An underwater vehicle keeps its batteries and electronics on an 11 kg tray that slides into a tube. This part closes the tray's free end and centres it. Datum: tube axis, x toward the vehicle's top.

- Final seat: an anodised sealing bore, 164 mm diameter. It must not be scratched, and the tray must not rattle in it.
- On the way in, a cone from 187 to 164 mm lifts the tray's end into the bore.
- Load: 55 N at rest, three times that in handling.
- Two bars end at x = -6, y = ±66, each with one M5 thread. A keel has two M5 threads at x = -68, y = ±11.
- A connector plug is fixed from behind at x = 46, y = 0. Its nose is 12 × 40 mm, long side along y; its M3 screws are at y = ±29.
- 12 mm is free between the bar ends and the next plate; nothing may stand proud in front.
- Dry air. 20 a year.

The sealing bore decides the material: acetal slides on anodised aluminium without scoring it. An 8 mm sheet leaves 4 mm of the 12 mm space free and takes countersunk M5 heads flush.

The outline is laser-cut at 163 mm, which leaves 0.5 mm all round. That gap alone would rattle, so a turned groove 3.4 mm wide with a 160 mm floor holds a 2.5 mm O-ring. In the bore the cord is squeezed to 2 mm, a fifth, and takes up the play. Chamfers of 1 mm help the rim up the cone.

The middle is open to 104 mm, except for a bridge on the upper side whose edge lies 32 mm from the axis. It carries the plug: a 12.6 × 40.6 mm window passes the nose with 0.3 mm all round, and two M3 threads run through the full 8 mm. The four M5 countersinks and the M3 threads are made in a jig.

The part in build123d (millimetres):

```python
"""Tray disc."""

from build123d import *

SEAL_BORE = 164
TRAY_D, TRAY_OPENING = SEAL_BORE - 1, 104
TRAY_DISC_T = 8
TRAY_CHAMFER = 1
DISC_GLAND = (SEAL_BORE - 4, 2.3, 3.4)  # a 2.5 cord, squeezed in the sealing bore, holds the tray's free end without play
RAIL = 12
RAIL_Y = 66
KEEL_X = -68
KEEL_SCREW_Y = 11
DRAWER_AT = 46
DRAWER_PITCH = 58
DRAWER_NOSE = (12, 40, 21)
CONNECTOR_PLATE_W = 28
CLEAR = {2: 2.4, 3: 3.4, 4: 4.5, 5: 5.5, 6: 6.6}
SUNK_HEAD = 2.24  # ISO 10642: head diameter over thread


def under(frame, places):
    return [frame * p for p in places]


OVER = Rot(180, 0, 0)


def turned(outline):
    """Half section of a turned outline."""
    with BuildSketch(Plane.XZ) as half:
        Polygon(*[(d / 2, z) for d, z in outline], align=None)
    return Plane.XZ * half.sketch_local


def groove(d0, d1, z, width):
    return turned([(d0, z), (d1, z), (d1, z + width), (d0, z + width)])


def through(d, depth):
    return [(0, 2), (d, 2), (d, -depth), (0, -depth)]


def sunk(m, depth):
    head = SUNK_HEAD * m
    return [(0, 2), (head + 1.2, 2), (head + 1.2, 0.6), (CLEAR[m], (CLEAR[m] - head) / 2), (CLEAR[m], -depth), (0, -depth)]


def holes(outline, places):
    """Cuts one hole at each place of the piece being built."""
    tool = Solid.revolve(turned(outline).face(), 360, Axis.Z)
    add([p * tool for p in places], mode=Mode.SUBTRACT)


RAIL_ENDS = [(-RAIL / 2, y) for y in (-RAIL_Y, RAIL_Y)]
TRAY_SCREWS = RAIL_ENDS + [(KEEL_X, y) for y in (-KEEL_SCREW_Y, KEEL_SCREW_Y)]
DRAWER, DRAWER_HOLES = Pos(DRAWER_AT, 0), [Pos(0, side * DRAWER_PITCH / 2) for side in (-1, 1)]
DISC_SCREWS, DISC_TAPS = [Pos(x, y, TRAY_DISC_T) for x, y in TRAY_SCREWS], under(DRAWER * OVER, DRAWER_HOLES)


def tray_outline():
    with BuildSketch() as plate:
        Circle(TRAY_D / 2)
        Circle(TRAY_OPENING / 2, mode=Mode.SUBTRACT)
    return plate.sketch


def disc_outline():
    """The ring, with a bridge that carries the drawer plug."""
    with BuildSketch() as disc:
        add(tray_outline())
        with Locations(DRAWER):
            Rectangle(CONNECTOR_PLATE_W, TRAY_OPENING)
            RectangleRounded(DRAWER_NOSE[0] + 0.6, DRAWER_NOSE[1] + 0.6, 2, mode=Mode.SUBTRACT)
    return disc.sketch


with BuildPart() as disc:
    extrude(disc_outline(), TRAY_DISC_T)
    chamfer(disc.edges().filter_by(GeomType.CIRCLE).group_by(SortBy.RADIUS)[-1], TRAY_CHAMFER)
    revolve(groove(SEAL_BORE, *DISC_GLAND), Axis.Z, mode=Mode.SUBTRACT)
    holes(sunk(5, TRAY_DISC_T), DISC_SCREWS)
    holes(through(3, TRAY_DISC_T), DISC_TAPS)

result = disc.part
```
